This is the white front half of a toy dog's head. Datum: x forward from the joint with the rear half, y across, z up from 1.5 above the flat that the neck stands on, mm.

- Rear half: outline 81 wide, z 12 to 104, with a 1 mm lip. Its screws arrive at (-5, ±18, 93.5) and (9, ±25.5, 37.4).
- Neck: tube, 49.6 across at z 9 and 50.1 at z 33, with a cross-shaped flange, z 30.6 to 33, arms 49.2 x 24 and 14 x 58. It must not turn or tilt in the head.
- Visor: 73 wide, z 74 to 102, 1.8 thick. Its edge lies on a cone from (-5, 0, 85), and it enters from the front and is glued in.
- Nose: base 16.4 wide, z 65.5 to 79.6, at x 55; a 2.2 screw from inside at z 73.
- Eye unit: two 2.2 screws at (11.2, ±25, 64.5).

The nose may be pulled with 70 N. We build 100,000 a year.

Everything here enters from the front or the back, so the shell can leave a plain mould along x. It is white ABS with 1.8 mm walls, parted on the joint.

The visor's opening follows the same cone as its edge, so the visor wedges home from the front. Behind its upper part the shell is thickened to 3.4 mm. Low on the muzzle the opening would run out to a feather edge, so a cut ends it in a land.

The nose sits in a pocket with a 1.6 mm floor. A 70 N pull on a 4.2 mm screw head shears it at 70 / (π x 4.2 x 1.6) = 3.3 MPa. The floor bends harder than it shears. Taken as a disc 15.6 mm across with its rim held fast, it reaches 3 x 70 x 1.35 x ln(7.8 / 2.1) / (2π x 1.6²) = 23 MPa; a rim that can tilt adds 3 x 70 / (2π x 1.6²) = 13 MPa. Both sums are for a whole disc, 36 MPa at worst. At the edge of the screw's 2.4 mm hole the stress can be double that, 46 MPa with the rim held fast and 72 MPa with one that tilts, and ABS yields at 40 MPa or so. As drawn, the floor can therefore yield round the screw. It must be thickened inward to 2.4 mm, which brings the worst down to 72 x (1.6 / 2.4)² = 32 MPa; the 6.5 mm screw then still reaches 4.1 mm into the nose.

Four ribs are notched round the neck's flange with 0.1 mm of play, and hold it against turning and tilting. Their long roots are rounded 0.4 mm. Bosses take the rear half's screws and those of the eye unit. A shallow groove draws the mouth.

The part in build123d (millimetres):

```python
"""Face."""

import math
from bisect import bisect
from functools import cache
from itertools import accumulate
from typing import NamedTuple
from build123d import *

DRAFT, PIN_DRAFT = 1.5, 0.6  # skins; ribs, bosses and cores
WALL = 1.8
LIP_H = 1.0
REBATE_IN = 0.93
ROOT_R = 0.4
PLAY = 0.15
FAR = 200  # beyond any piece
SCREW_D = 2.2
PILOT_D, CLEAR_D, BOSS_D, WELL_D, TUBE_D, WELL_FLOOR = 1.78, 2.4, 4.6, 4.8, 7.2, 1.6
SUNK_HEAD = 3.8
SUNK_IN = 0.1
INSERT = (3, 3)
INSERT_WELL, INSERT_BOSS_D = (4.4, 3.5), 7  # the well gives the screw room to back out of its insert
ALONG_X = Plane.YZ.location  # for features drawn along z that run along x


def centred(rows):
    """Rows (x, half width, z0, z1, above, below, widest line) that are the same left and right."""
    return tuple((x, -half, half, *rest) for x, half, *rest in rows)


HEAD_SEAM = (0, 40.5, 12, 104, 2.7, 2.5, 56)
FACE = (centred([HEAD_SEAM, (12, 39.3, 13, 99.8, 2.5, 2.4, 52.5), (24, 36, 16, 93.7, 2.5, 2.3, 50.5), (35, 30.5, 21, 85.2, 2.35, 2.2, 51), (45, 25, 27.5, 80.9, 2.2, 2.1, 54),
                 (55, 22, 33.5, 82, 2.3, 2, 58), (64.2, 21.5, 38, 84, 2.3, 2, 60.5)]), 0, 19)
VISOR = [(8, 0, 102.3), (7, 14, 101), (6, 24, 96.5), (5.5, 31, 90.5), (6.5, 35, 83.5), (11, 36.5, 78), (19, 35, 74.5), (28, 31, 74), (37, 22, 76.8), (40, 11, 80.5), (42, 0, 81.7)]
VISOR_APEX = (-5, 0, 85)
NOSE = (centred([(55, 8.2, 65.5, 79.6, 2.6, 1.7, 73), (69, 7.6, 66.1, 79, 2.6, 1.7, 73)]), 0, 6.5)
NOSE_SCREW_Z = 73
SEAT_LAND, SEAT_LAND_ROOM = (18.9, 30.5), (20, 73, 85)  # half of an ellipse, seen from above, that blunts the visor's seat, about this x and between these heights
MOUTH_W, MOUTH_DEPTH, MOUTH_Z = 0.6, 0.35, (43, 66)
HEAD_SCREWS = ((18, 93.5, -5, 7), (25.5, 37.4, 9, 12))  # y each side, z, x of the joint, depth of the pilot
BROW_T, BROW_Z = 3.4, 77.5  # the strip behind the visor is thickened from this height up
NECK_D = 50
NECK_TOP = 33
NECK_FLANGE = (49.2, 2.4)
NECK_RIB_Y = (11, 27.2)
NECK_LUG = (14, 58)
EYE_BOARD_T = 1
EYE_BOARD_X = 9
EYE_SCREW = (25, 64.5)
MASK_WALL = 1.2
ROUND, TIP = 12, 0.002  # points to half a row; the share of a dome that is left off its tip
LEVEL = (0, 0, 0)  # a parting plane: its height at the origin, and its rise along x and y


def row_at(form, x):
    """The row at x, on a smooth curve through the given ones, drawn in by the domes."""
    rows, start, end = form
    k = min(max(bisect([r[0] for r in rows], x) - 1, 0), len(rows) - 2)
    before, a, b, after = (rows[min(max(k + i, 0), len(rows) - 1)] for i in (-1, 0, 1, 2))
    h, t = b[0] - a[0], (x - a[0]) / (b[0] - a[0])
    _, y0, y1, z0, z1, above, below, mid = (
        (1 + 2 * t) * (1 - t) ** 2 * p + t * t * (3 - 2 * t) * q + h * t * (1 - t) * ((1 - t) * (q - o) / (b[0] - before[0]) - t * (r - p) / (after[0] - a[0]))
        for o, p, q, r in zip(before, a, b, after))
    f = math.prod(math.sqrt(1 - (1 - gap / depth) ** 2) for gap, depth in ((x - rows[0][0], start), (rows[-1][0] - x, end)) if depth and gap < depth)
    return x, (y0 + y1) / 2, f * (y1 - y0) / 2, f * (z1 - mid), f * (mid - z0), above, below, mid


def spot(form, side, x, turn):
    """The skin's point at x, at an angle round the row. A half (side 1 or -1) leans in from the parting plane by the draft."""
    x, y, half, up, down, above, below, mid = row_at(form, x)
    c, s = math.cos(turn), math.sin(turn)
    high, n = (up, above) if s >= 0 else (down, below)
    r = (abs(c) ** n + abs(s) ** n) ** (-1 / n)
    lean = slope(DRAFT) * abs(side * high * r * s)
    first, last = form[0][0][0], form[0][-1][0]
    tips = bool(form[1]) * (last - x) - bool(form[2]) * (x - first)
    return Vector(x + lean * tips / (last - first), y + (half - lean) * r * c, mid + high * r * s)


def stations(form):
    """Places along a form at even steps over its skin."""
    rows, start, end = form
    first, last = rows[0][0] + TIP * start, rows[-1][0] - TIP * end
    along = lambda k: first + (last - first) * (1 - math.cos(math.pi * k / 80)) / 2
    guide = [(r[0], r[2], max(r[3:5])) for r in (row_at(form, along(k)) for k in range(81))]
    run = [0, *accumulate(math.dist(a, b) for a, b in zip(guide, guide[1:]))]
    count = min(max(round(run[-1] / 5), 14), 28)
    marks = [(min(bisect(run, s := run[-1] * k / count), 80), s) for k in range(count + 1)]
    return [along(i - (run[i] - s) / (run[i] - run[i - 1])) for i, s in marks]


def section(form, wall, side, past, x, way, lean=LEVEL):
    """The outline at x, a wall's thickness under the skin. way is -1 at the form's start and 1 at its end."""
    turns = [(side or 1) * min(max(k * math.pi / ROUND, 1e-6), math.pi - 1e-6) for k in range(ROUND + 1)] if side else [k * math.pi / ROUND - math.pi / 2 for k in range(2 * ROUND)]
    points, ways = [], []
    for turn in turns:
        p = spot(form, side, x, turn)
        ways.append(((spot(form, side, x, turn + 1e-7) - p) * 1e7).normalized())
        out = ways[-1].cross((spot(form, side, x + 1e-4, turn) - p) * 1e4).normalized()
        if way and form[1 + (way > 0)]:
            p = Vector(x - way * wall, p.Y, p.Z)
        elif way:
            p = Vector(x + way * past, p.Y, p.Z) - Vector(0, out.Y, out.Z) * (wall / (1 - out.X**2))
        else:
            p -= out * wall
        points.append(p - Vector(0, 0, side * past * math.cos(turn) ** 2))
    if not side:
        return Wire([Edge.make_spline(points, periodic=True, parameters=list(range(2 * ROUND + 1)))])
    for k in (0, -1):
        points[k] = Vector(points[k].X, points[k].Y, -side * past)
    ends = [Vector(ways[k].X * (not way), ways[k].Y, ways[k].Z) * (side * (points[k] - points[n]).length) for k, n in ((0, 1), (-1, -2))]
    sheared = lambda v, z: v + Vector(0, 0, z + lean[1] * v.X + lean[2] * v.Y)
    points, ends = [sheared(p, lean[0]) for p in points], [sheared(v, 0) for v in ends]
    return Wire([Edge.make_spline(points, ends, parameters=list(range(ROUND + 1)), scale=False), Edge.make_line(points[-1], points[0])])


@cache
def body(form, wall=0.0, side=0, past=0.0, lean=LEVEL):
    """The smooth solid of a form, or what lies a wall's thickness inside it; side 1 or -1 gives a half. It may run past its open face."""
    xs = stations(form)
    solid = Solid.make_loft([section(form, wall, side, past, x, (x == xs[-1]) - (x == xs[0]), lean) for x in xs])
    if not side:
        return solid
    flat = min(solid.faces(), key=lambda f: side * f.position_at(0.5, 0.5).Z if f.geom_type != GeomType.PLANE else FAR)
    faces = [f for f in solid.faces() if f != flat] + [Face(flat.outer_wire())]
    return Solid(Shell(faces))


def room(form, wall, side=0):
    """The hollow of a shell; it runs out past the seam and its lip."""
    return body(form, wall, side, LIP_H + 0.4)


def seam(form, wall, side, axis):
    """The open face of a form, a wall's thickness inside its skin."""
    return min(body(form, wall, side).faces().filter_by(axis), key=lambda f: abs(f.center().dot(axis.direction)))


def slope(angle):
    return math.tan(math.radians(angle))


def rod(d, z0, z1, at=(0, 0), draft=0.0):
    """A round post or hole along z, d across at z0; with draft it widens toward z1."""
    base, high = Plane((*at, z0), x_dir=(0.6, 0.8, 0), z_dir=(0, 0, z1 - z0)), abs(z1 - z0)
    return Solid.make_cone(d / 2, d / 2 + high * slope(draft), high, base) if draft else Solid.make_cylinder(d / 2, high, base)


def pad(length, width, z0, z1, at=(0, 0), draft=0.0, r=0.0):
    """A rib, block or pocket along z, length x width at z0, with corners of radius r; with draft it widens toward z1."""
    more = abs(z1 - z0) * slope(max(draft, 0))
    wide, narrow = (z1, z0) if draft > 0 else (z0, z1)
    face = Face.make_rect(length + 2 * more, width + 2 * more, Plane((*at, wide), x_dir=(1, 0, 0), z_dir=(0, 0, narrow - wide)))
    face = face.fillet_2d(r + more, face.vertices()) if r else face
    return Solid.extrude_taper(face, (0, 0, narrow - wide), abs(draft)) if draft else Solid.extrude(face, (0, 0, narrow - wide))


def beyond(z, way=1):
    """All that lies above z, or below it."""
    return pad(2 * FAR, 2 * FAR, z, z + way * FAR)


def turned(profile):
    with BuildPart() as part:
        with BuildSketch(Plane.XZ):
            Polygon(*profile, align=None)
        revolve(axis=Axis.Z)
    return part.part


def within(shapes, limit):
    """Bosses and ribs, ended inside the wall that they stand on."""
    return (Part() + shapes & limit).solids()


class Screwed(NamedTuple):
    """A tapping screw between two shells. It runs along z (way 1 or -1) down a well, and into a boss that ends at z."""
    x: float
    y: float
    z: float
    way: int
    depth: float = 7  # of the pilot hole

    def tube(self, reach=50):
        return rod(TUBE_D, self.z + self.way, self.z - self.way * reach, self[:2], PIN_DRAFT)

    def well(self, reach=60):
        floor = self.z - self.way * WELL_FLOOR
        return [rod(WELL_D, floor, floor - self.way * reach, self[:2], PIN_DRAFT), rod(CLEAR_D, floor - self.way, self.z + self.way, self[:2]),
                rod(BOSS_D + 2 * PLAY, self.z, self.z + 1.5 * self.way, self[:2], 8)]

    def boss(self, reach=40):
        return rod(BOSS_D, self.z, self.z + self.way * reach, self[:2], PIN_DRAFT)

    def pilot(self, d=PILOT_D):
        return rod(d, self.z - self.way, self.z + self.way * self.depth, self[:2], -PIN_DRAFT)

    def insert_boss(self, reach):
        return rod(INSERT_BOSS_D, self.z + self.way * reach, self.z, self[:2], PIN_DRAFT)

    def insert_seat(self):
        """The well, the hole that takes the insert, and room under the screw's tip."""
        top = self.z + self.way * INSERT_WELL[1]
        return [rod(INSERT_WELL[0], top, self.z - self.way, self[:2], PIN_DRAFT), rod(INSERT[0], top, top + self.way * INSERT[1], self[:2]),
                rod(CLEAR_D, top, self.z + self.way * self.depth, self[:2])]

    def countersink(self):
        """The hole for a countersunk screw; this part has none."""
        return self.head() * turned([(0, 1), (SUNK_HEAD / 2 + SUNK_IN, 1), (SUNK_HEAD / 2 + SUNK_IN, 0), (SCREW_D / 2, (SCREW_D - SUNK_HEAD) / 2 - SUNK_IN), (SCREW_D / 2, -2), (0, -2)])

    def head(self, grip=WELL_FLOOR):
        return Pos(self.x, self.y, self.z - self.way * grip) * Rot(90 + 90 * self.way, 0, 0)


def neck_flange(more):
    """A cross: its square ends keep the head from turning, and its side lugs from tilting."""
    low, top = NECK_TOP - NECK_FLANGE[1] - more, NECK_TOP + more
    return pad(NECK_FLANGE[0] + 2 * more, 2 * NECK_RIB_Y[0] + 2, low, top) + pad(NECK_LUG[0] + 2 * more, NECK_LUG[1] + 2 * more, low, top)


def head_screws():
    """Drawn along z; they run along the head's x."""
    return [Screwed(way * y, z, x, 1, depth) for y, z, x, depth in HEAD_SCREWS for way in (-1, 1)]


def eye_screws():
    return [Screwed(way * EYE_SCREW[0], EYE_SCREW[1], EYE_BOARD_X + EYE_BOARD_T + MASK_WALL, 1, 15) for way in (-1, 1)]


NOSE_SCREW = Screwed(0, NOSE_SCREW_Z, NOSE[0][0][0], 1, 7)


@cache
def visor_cone(more=0.0):
    apex = Vector(VISOR_APEX)
    rim = Edge.make_spline([Vector(p) for p in VISOR] + [Vector(x, -y, z) for x, y, z in reversed(VISOR) if y], periodic=True)
    rays = [rim.position_at(k / 48) - apex for k in range(48)]
    normals = [ray.cross(rays[(k + 1) % 48] - rays[k - 1]).normalized() for k, ray in enumerate(rays)]
    outward = [Vector(0, n.Y, n.Z) * (more / (1 - n.X**2)) for n in normals]
    ends = [Wire([Edge.make_spline([apex + ray * (reach / ray.X) + out for ray, out in zip(rays, outward)], periodic=True, parameters=list(range(49)))]) for reach in (6, 62)]
    return Solid.make_loft(ends, ruled=True)


def seat_land(more=0.0):
    """It ends the visor's seat in a land, where the seat would run out to a feather edge inside the muzzle."""
    (long, wide), (back, low, top) = SEAT_LAND, SEAT_LAND_ROOM
    return Solid.extrude(Face(Wire([Edge.make_ellipse(long + more, wide + more, Plane((back, 0, low)))])), (0, 0, top - low)) & ALONG_X * beyond(back)


def neck_hole():
    return rod(NECK_D + 0.2, 0, NECK_TOP + 0.1)


def neck_ribs(way):
    """Four ribs in each shell hold the neck's flange; in the rear half (way -1) the outer two rise into the screw tubes."""
    inner, outer = NECK_RIB_Y
    top = NECK_TOP + 2.2 if way < 0 else NECK_TOP - 1
    ribs = [rib for side in (-1, 1) for rib in (pad(1.4, 24, way * 19, way * 56, (side * inner, NECK_TOP - 8), PIN_DRAFT),
                                                pad(1.6, 20, way * (LIP_H + 0.4), way * 33, (side * outer, top - 10), PIN_DRAFT))]
    return [ALONG_X * rib - neck_flange(0.1) for rib in ribs]


def nose_seat(more, z0, z1):
    """The nose's outline and more, from z0 to z1 along the head; it widens forward by the draft."""
    return Solid.make_loft([Pos(z - NOSE_SCREW.z) * section(NOSE, -more - (z - z0) * slope(1), 0, 0, NOSE_SCREW.z, -1) for z in (z0, z1)], ruled=True)


with BuildPart() as shell:
    add(body(FACE))
    add(pad(30, MOUTH_W, *MOUTH_Z, (65, 0)) - body(FACE, MOUTH_DEPTH), mode=Mode.SUBTRACT)
    add(room(FACE, WALL) - nose_seat(WALL, NOSE_SCREW.z - WELL_FLOOR, 70), mode=Mode.SUBTRACT)
    extrude(seam(FACE, REBATE_IN, 0, Axis.X), LIP_H + 0.2, dir=(1, 0, 0), mode=Mode.SUBTRACT)
    add(nose_seat(PLAY, NOSE_SCREW.z, 70), mode=Mode.SUBTRACT)

    # bosses and ribs
    bosses = [ALONG_X * s.boss(45 if s.y < 80 else 20) for s in head_screws() + eye_screws()]
    ties = [ALONG_X * pad(3, 10, LIP_H + 0.6, 15, (s.x, s.y + 5), PIN_DRAFT) for s in head_screws()[:2]]
    webs = [ALONG_X * pad(14, 1.2, s.z + 1.5, 45, (s.x + math.copysign(7, s.x), s.y), PIN_DRAFT) for s in head_screws()[2:]]
    brow = ALONG_X * pad(90, 40, LIP_H + 0.4, 30, (0, BROW_Z + 20), PIN_DRAFT) - body(FACE, BROW_T)
    add(within([*webs, *neck_ribs(1)], body(FACE, 1.3, 0, 10)))
    fillet(shell.edges(Select.NEW).filter_by(lambda e: e.length > 10), ROOT_R)
    add(within([*bosses, *ties, brow], body(FACE, 1.3, 0, 10)))
    add([*(ALONG_X * s.pilot() for s in head_screws() + eye_screws()), ALONG_X * rod(CLEAR_D, 45, 60, NOSE_SCREW[:2])], mode=Mode.SUBTRACT)
    add(visor_cone(), mode=Mode.SUBTRACT)
    add(seat_land(), mode=Mode.SUBTRACT)
    add(neck_hole(), mode=Mode.SUBTRACT)

result = shell.part
```
